Four joints of a hydraulic arm each have a round controller board at the rear that oil and dust would kill. Please design its lid. Datum: the joint's axis and the flat seat around the board.

- Board: 60 mm across, top face 3.6 mm above the seat. Its plugs and cables need 6 mm above that.
- The board stands on three pads 2 mm high, whose outer ends lie on a 60.9 mm circle.
- Seat: 77 mm outside at the smallest joint, 91 or 114 mm at the others, with three M3 threads on a 69 mm circle at 60°, 180° and 300°. A gasket on it is 0.4 mm thick when squeezed.
- Two 3 mm cables leave sideways, at 95° and 147°, each in a split rubber bush 10 mm across and 8 mm long. Their plugs must pass the same openings.
- At the tightest joint, weights swing past 15 mm above the seat, so nothing may stand proud of the lid.

We build 48 a year.

A round lid with a thick wall is quick lathe work, so I turn it from 6061 bar and then drill it.

The wall does three jobs. From the 61 mm bore to the 77 mm outside it is 8 mm thick: as long as the bushes, wide enough for the M3 heads to sink into, and a broad land for the gasket. The bore slips over the outer ends of the board's three pads, which centre the lid.

Height is 13 mm with a 2.5 mm top. That leaves 7.3 mm above the board, and the lid ends 13.4 mm above the seat, 1.6 mm short of the weights. The screw heads sit in 6 mm deep counterbores. Two 10 mm holes at mid-height pass the plugs, then hold the bushes.

CAD program (CadQuery, mm):

```python
"""Sensor cover. Its lower face is z = 0, on the squeezed gasket, 0.4 mm above the seat."""

import math
import cadquery as cq

CLEARANCE = {2.5: 2.7, 3: 3.4, 4: 4.5, 5: 5.5, 6: 6.6, 8: 9.0, 10: 11.0}
COUNTERBORE = {3: 6.0, 4: 8.0, 5: 9.5, 6: 11.0}
DRILL_POINT = 140  # included angle
BOARD_SCREW_ANGLE = 60
HARNESS_ANGLE = 95
BUS_ANGLE = 147
COVER_D, COVER_BORE, COVER_HEIGHT, COVER_TOP = 77, 61, 13, 2.5
COVER_CIRCLE, COVER_SCREW, COVER_GRIP = 69, (3, 12), 7
BUSH_HOLE = 10


def tan(degrees):
    return math.tan(math.radians(degrees))


COVER_PROFILE = [
    (0, COVER_HEIGHT - COVER_TOP),
    (COVER_BORE / 2, COVER_HEIGHT - COVER_TOP),
    (COVER_BORE / 2, 0.5),
    (COVER_BORE / 2 + 0.5, 0),
    (COVER_D / 2 - 0.3, 0),
    (COVER_D / 2, 0.3),
    (COVER_D / 2, COVER_HEIGHT - 1),
    (COVER_D / 2 - 1, COVER_HEIGHT),
    (0, COVER_HEIGHT),
]


def bush_drill(angle):
    """The room of a bush hole, drilled inward through the rim."""
    middle = COVER_HEIGHT / 2
    end = COVER_BORE / 2 - 1
    return (
        cq.Workplane("XZ")
        .polyline([
            (COVER_D / 2 + 1, middle),
            (COVER_D / 2 + 1, middle + BUSH_HOLE / 2),
            (end, middle + BUSH_HOLE / 2),
            (end - BUSH_HOLE / 2 / tan(DRILL_POINT / 2), middle),
        ])
        .close()
        .revolve(360, (0, middle, 0), (1, middle, 0))
        .rotate((0, 0, 0), (0, 0, 1), angle)
    )


def make_sensor_cover():
    """Two holes in its rim let the bus cable and the valve's harness out, each through a bush."""
    cover = (
        cq.Workplane("XZ")
        .polyline(COVER_PROFILE)
        .close()
        .revolve(360, (0, 0, 0), (0, 1, 0))
        .cut(bush_drill(HARNESS_ANGLE))
        .cut(bush_drill(BUS_ANGLE))
    )
    return (
        cover.copyWorkplane(cq.Workplane("XY", origin=(0, 0, COVER_HEIGHT)))
        .polarArray(COVER_CIRCLE / 2, BOARD_SCREW_ANGLE, 360, 3)
        .cboreHole(CLEARANCE[COVER_SCREW[0]], COUNTERBORE[COVER_SCREW[0]], COVER_HEIGHT - COVER_GRIP)
    )


result = make_sensor_cover()
```
